In a vacuum gauge head, this piece holds the anode on the axis at 2.2 kV and closes the top of the earthed steel body. Heights count from the body's end face: the body has an 18 mm bore from -18 to -3 mm and a recess 22 mm across from there to 0, and a steel-seated nut covers it with a 12 mm bore up to +28 mm. The anode is a 4 mm rod that widens to 6.35 mm at -8 mm, ends at +24 mm, carries a 4 × 1.5 mm O-ring on a 4.15 mm root at -4 mm, and has a retaining clip whose upper face is at -13 mm. Air presses inward at 1 bar, the head reaches 70 °C, users pull the piece out for cleaning, and 500 are needed a year.

PTFE insulates well, gives off little gas and turns easily, but it creeps under lasting pressure. So it is never clamped, and rubber does the sealing.

The spigot is 17.8 mm in the 18 mm bore. From 20 to 70 °C it grows by about 0.12 mm, less than its play. A groove with a 15 mm root takes a 15 × 2 mm O-ring, squeezed by 25%. The 6.4 mm centre bore squeezes the anode's ring by the same amount.

Air pushes in with 0.1 × 254 = 25 N. A flange of 21.6 × 2.9 mm carries that in its 3 mm recess, with 0.1 mm free under the nut.

A 5 mm floor with a 4.1 mm hole lies between the anode's shoulder and its clip. The nose is 11.6 mm across, with a 2.6 mm wall, and ends 2 mm above the anode. That leaves about 4 mm of surface between anode and nut. A cone at the mouth leads the small O-ring in.

CAD program (FreeCAD, mm):

```python
"""Insulator. Its flange lies unclamped between body and cap nut; with the anode in it, it pulls straight out.
The solid's z = 0 is the spigot's lower end, 13 mm below the body's end face. BODY_TOP, NOSE_TOP and INSULATOR_Z
count from the vacuum flange's face at the foot of the body, 84 mm below that end face."""

import FreeCAD as App
import Part
from FreeCAD import Vector

NOSE_TOP = 112
CROWN_H = 2
NOSE_BORE = 12
BODY_TOP = 84
WELL_D = 18
LEAD_IN = (1.4, 2)
PLAY = 0.2
END_PLAY = 0.1
SEAL = (15, 2)
SQUEEZE = 0.25
SEAL_GROOVE = 2.7
SEAL_LAND = 3
SPIGOT_H, DISC_D, DISC_T, PIN_FLOOR = 10, 22, 3, 5  # the insulator
PIN_BORE = 6.4
ROD_BORE = 4.1
INSULATOR_Z = BODY_TOP - DISC_T - SPIGOT_H
INSULATOR_L = NOSE_TOP - CROWN_H - INSULATOR_Z
SEAL_ROOT = WELL_D - 2 * SEAL[1] * (1 - SQUEEZE)


def cylinder(diameter, height, z=0):
    return Part.makeCylinder(diameter / 2, height, Vector(0, 0, z))


def ring(outside, bore, height, z=0):
    return cylinder(outside, height, z).cut(cylinder(bore, height, z))


def lead_in(bore, z):
    """The cone that takes an O-ring into a bore whose mouth is at z."""
    return Part.makeCone(bore / 2, (bore + LEAD_IN[0]) / 2, LEAD_IN[1], Vector(0, 0, z - LEAD_IN[1]))


spigot = cylinder(WELL_D - PLAY, SPIGOT_H)
disc = cylinder(DISC_D - 2 * PLAY, DISC_T - END_PLAY, SPIGOT_H)
nose = cylinder(NOSE_BORE - 2 * PLAY, INSULATOR_L)
p = spigot.multiFuse([disc, nose]).removeSplitter()
p = p.makeChamfer(0.5, [e for e in p.Edges if e.CenterOfMass.z < 0.01])
p = p.cut(ring(WELL_D, SEAL_ROOT, SEAL_GROOVE, SEAL_LAND))
p = p.cut(cylinder(ROD_BORE, INSULATOR_L))
p = p.cut(cylinder(PIN_BORE, INSULATOR_L - PIN_FLOOR, PIN_FLOOR))
p = p.cut(lead_in(PIN_BORE, INSULATOR_L))

result = p.removeSplitter()
Part.show(result)
```
